We need the iron core for the stator of an outer-rotor fan motor: 1.47 N·m at 2,435 rpm, fed at 162 Hz.

Measure lengths from the shoulder of the aluminium tube that carries the core. The tube runs 40 mm from there. It is 36.06 mm across for the first 18 mm and 35.9 mm beyond. Its keyway is 4.16 mm wide at the shoulder, widens towards the free end, and has its floor at 16.9 mm radius or deeper. A slot must be centred on this keyway, because the winding's pins pass through fixed holes.

Eight magnets turn round the core on an 85.4 mm bore, overlapping the tube's length by 3 mm at each end. Keep a gap of 0.5 to 1.0 mm and expect about 0.3 T in it.

Twelve coils of 86 turns, 0.6 mm wire, are laid by a needle that needs a 3 mm opening. Insulation 1.4 mm thick lines the slots. Volume is 20,000 a year.

The core carries twelve coils inside a ring of magnets, with flux alternating at 162 Hz. I build it from 80 stamped laminations of M400-50A, 0.5 mm thick, because solid iron would heat up from eddy currents. They interlock in the die.

The 84 mm diameter leaves a 0.7 mm gap, and the 40 mm length uses the whole tube. Each tooth collects flux over a 22 mm pitch and is 5.6 mm wide, so it carries 0.3 × 22/5.6 = 1.2 T. The ring behind the slots is 4.3 mm thick and takes half a pole: 0.3 × 16.5/4.3 = 1.15 T. Both stay clear of saturation.

Parallel-sided teeth leave slots that widen outwards. Inside the insulation each has about 110 mm² for 172 wires, which fill 49 mm² of it. The mouths are 3 mm wide for the needle.

The 36 mm bore grips the tube by 0.06 mm. A key 4 mm wide and 1 mm high, in line with a slot, sets the angle.

The part in build123d (millimetres):

```python
"""Stack."""

import math
from build123d import *

SLOTS = 12
STACK_D = 84
STACK_BORE = 36
STACK_L = 40
TOOTH_W, SLOT_IN, SLOT_OUT, SLOT_MOUTH = 5.6, 22.3, 39.2, 3
KEY_W = 4
KEY_H = 1


def tan(angle):
    return math.tan(math.radians(angle))


def outline(points):
    """A face through corners (x, y) or (x, y, radius)."""
    with BuildSketch(mode=Mode.PRIVATE) as sketch:
        with BuildLine():
            Polyline(*[p[:2] for p in points], close=True)
        make_face()
        for x, y, radius in (p for p in points if len(p) == 3):
            fillet(sketch.vertices().sort_by_distance((x, y))[0], radius)
    return sketch.sketch


def slot(inset=0):
    """One slot between two parallel-sided teeth, on the x axis."""
    half = lambda x: x * tan(180 / SLOTS) - (TOOTH_W / 2 + inset) / math.cos(math.pi / SLOTS)
    a, b = SLOT_IN + inset, SLOT_OUT - inset
    return outline([(a, -half(a)), (b, -half(b)), (b, half(b)), (a, half(a))])


with BuildPart() as stack:
    with BuildSketch():
        Circle(STACK_D / 2)
        Circle(STACK_BORE / 2, mode=Mode.SUBTRACT)
        with Locations((STACK_BORE / 2, 0)):
            Rectangle(2 * KEY_H, KEY_W)
        opening = slot()
        with PolarLocations(0, SLOTS):
            add(opening, mode=Mode.SUBTRACT)
        with PolarLocations(STACK_D / 2, SLOTS):
            Rectangle(10, SLOT_MOUTH, mode=Mode.SUBTRACT)
    extrude(amount=STACK_L)

result = stack.part
```
